Behind the motor of a robot's wrist joint, one part holds sensors, brake solenoid and circuit board. Datum: the plate it stands on, z = 0, on the joint's axis.

- Plate: M2.5 threads at radius 22.5, at 60°, 180°, 300°; 2.5 mm dowels, 4 high, at x, y = 6.92, 21.99 and 15.58, −16.99.
- A Ø35 wheel turns below; its Ø29 encoder ring ends at z = 13.5. A second Ø29 ring turns from z = 22 up.
- Two read heads, 2.1 thick, face these rings at 0.4 mm. M2 screws at x = 21, y = ±8.5 (lower) and ±3.5 (upper).
- Bearing Ø18 × 4, from z = 17.
- At radius 21, 120°: brake pin bush Ø7 × 4, solenoid thread M6 × 0.5 above; 12 N sideways.
- Board underside at z = 26.5, on four 3 mm spacers with M2.5 screws, radius 22, at 88°, 152°, 224°, 325°.
- The part goes in past housing lugs at 60°, 180° and 300°, which limit its radius to 26.5; the cap's posts stand on them.
- 1,800 a year.

Reading gaps of 0.4 mm leave no room for stacked brackets, so one piece of 6061-T6 sets all the heights. It is turned, and its legs are then milled free.

An 8 mm deck, Ø51, stands on three legs 16 mm wide. Their inner face is at radius 19.5, 2 mm clear of the wheel. The lower head hangs from the deck at z = 16, so its face is at 13.9. The upper one lies in a pocket at 19.5, with its face at 21.6. Both gaps come out at 0.4 mm.

Two dowels in two round holes would need matched spacing. One hole is round and sets the position. The other is a 3 × 2.54 slot that points at the first and sets only the angle, so any carrier fits any plate.

The pin's bush is pressed in from below, and the solenoid screws into the same bore from above, which keeps the two in line. Shallow seats locate the board's spacers.

The part in OpenSCAD (millimetres):

```openscad
// Wrist carrier.

$fn = 96;
eps = 0.01;

CLEARANCE = 2.7;  // for M2.5
LEAD_IN = 0.5;
EDGE = 0.3;
SLIP = 0.04;
BEARING_PRESS = 0.01;

// Sizes of the brake, encoders and circuit board behind the wrist's motor
encoder_d = 29;
station = 21;  // radius of the brake pin and the read heads
notch_r = 30.5;  // radius at which the cap posts pass the board
bearing_d = 18;  // of the wire tube
bearing_width = 4;
leg_r = station + 1.5;
wall_r = station - 1.5;
carrier_r = notch_r - 5;

BRAKE_AT = 120;
LEG_ANGLES = [60, 180, 300];
POST_ANGLES = [152, 224, 325, 88];
GUIDE_D = 7;
GUIDE = 4;
SOLENOID_THREAD = 6;
DECK_Z = 16;
DECK_TOP = 24;
LEG = 16;
LEG_SCREW_Z = 20;
LEG_DOWEL = [2.5, 8];
DOWEL_ASIDE = 5;
COUNTERBORE = 5;
DOWEL_SLOT = [3, LEG_DOWEL[0] + SLIP];  // the slot's length and width
DOWEL_ROOM = LEG_DOWEL[1] / 2 + 1;  // the depth of hole and slot
TUBE_BEARING_Z = 17;
OUTPUT_RING_Z = 22;
READING_GAP = 0.4;
HEAD = 1;
HEAD_CHIP = 1.1;
HEAD_WIDTH = 12;
HEAD_IN = 10.5;
HEAD_PLAY = 0.25;
MOTOR_HEAD_SPAN = 17;
OUTPUT_HEAD_SPAN = 7;
POCKET_Z = OUTPUT_RING_Z - READING_GAP - HEAD_CHIP - HEAD;
BOARD_Z = 26.5;
SPACER = 3;
SPACER_D = 5;

// A flat-bottomed hole from the current place downward.
// A flat of its outline faces the rim, so the counterbores leave the rim's edge whole.
module sink(d, depth) {
    translate([0, 0, -depth])
        rotate(180 / $fn)
            cylinder(d = d, h = depth + eps);
}

module polar(r, angle, z = 0) {
    rotate(angle) translate([r, 0, z]) children();
}

module flip() {
    rotate([180, 0, 0]) children();
}

function leg_dowel(angle) = [
    leg_r * cos(angle) - DOWEL_ASIDE * sin(angle),
    leg_r * sin(angle) + DOWEL_ASIDE * cos(angle)
];

// The second dowel's place, x toward the first: the carrier's round hole sets its position, and this slot only its angle
module dowel_slot() {
    first = leg_dowel(LEG_ANGLES[0]);
    second = leg_dowel(LEG_ANGLES[2]);
    toward = first - second;
    translate(second)
        rotate(atan2(toward[1], toward[0]))
            hull()
                for (side = [-1, 1])
                    translate([side * (DOWEL_SLOT[0] - DOWEL_SLOT[1]) / 2, 0])
                        circle(d = DOWEL_SLOT[1]);
}

module carrier_section() {
    seat = (bearing_d - BEARING_PRESS) / 2;
    recess = encoder_d / 2 + 1;
    top = TUBE_BEARING_Z + bearing_width;
    polygon([
        [wall_r, 0],
        [carrier_r, 0],
        [carrier_r, DECK_TOP - LEAD_IN],
        [carrier_r - LEAD_IN, DECK_TOP],
        [recess, DECK_TOP],
        [recess, top],
        [seat + EDGE, top],
        [seat, top - EDGE],
        [seat, TUBE_BEARING_Z],
        [seat - 0.8, TUBE_BEARING_Z],
        [seat - 0.8, DECK_Z],
        [wall_r, DECK_Z]
    ]);
}

r = carrier_r;
inner = station - HEAD_IN - HEAD_PLAY;

difference() {
    rotate_extrude($fn = 360) carrier_section();

    // gaps between the legs
    translate([0, 0, -eps])
        linear_extrude(DECK_Z + eps)
            difference() {
                circle(r + 1);
                for (a = LEG_ANGLES)
                    polar(r, a) square([r, LEG], center = true);
            }

    // pocket of the read heads
    translate([inner + r / 2, 0, POCKET_Z])
        linear_extrude(DECK_TOP - POCKET_Z + eps)
            offset(r = 2) offset(delta = -2)
                square([r, HEAD_WIDTH + 2 * HEAD_PLAY], center = true);

    // leg screws
    for (a = LEG_ANGLES)
        polar(leg_r, a, DECK_TOP) {
            sink(COUNTERBORE, DECK_TOP - LEG_SCREW_Z);
            sink(CLEARANCE, DECK_TOP + eps);
        }

    // leg dowels
    translate(leg_dowel(LEG_ANGLES[0]))
        flip() sink(LEG_DOWEL[0], DOWEL_ROOM);
    translate([0, 0, -eps])
        linear_extrude(DOWEL_ROOM + eps) dowel_slot();

    // brake solenoid
    polar(station, BRAKE_AT, DECK_Z)
        flip() {
            sink(GUIDE_D, GUIDE);
            sink(SOLENOID_THREAD, DECK_TOP - DECK_Z + eps);
        }

    // head screws
    for (span = [MOTOR_HEAD_SPAN, OUTPUT_HEAD_SPAN], side = [-1, 1])
        translate([station, side * span / 2, DECK_TOP])
            sink(2, DECK_TOP - DECK_Z + eps);

    // places of the board's spacers and their screws
    for (a = POST_ANGLES)
        polar(station + 1, a, DECK_TOP) {
            sink(SPACER_D + 0.2, DECK_TOP + SPACER - BOARD_Z);
            sink(2.5, DECK_TOP - DECK_Z + eps);
        }
}
```
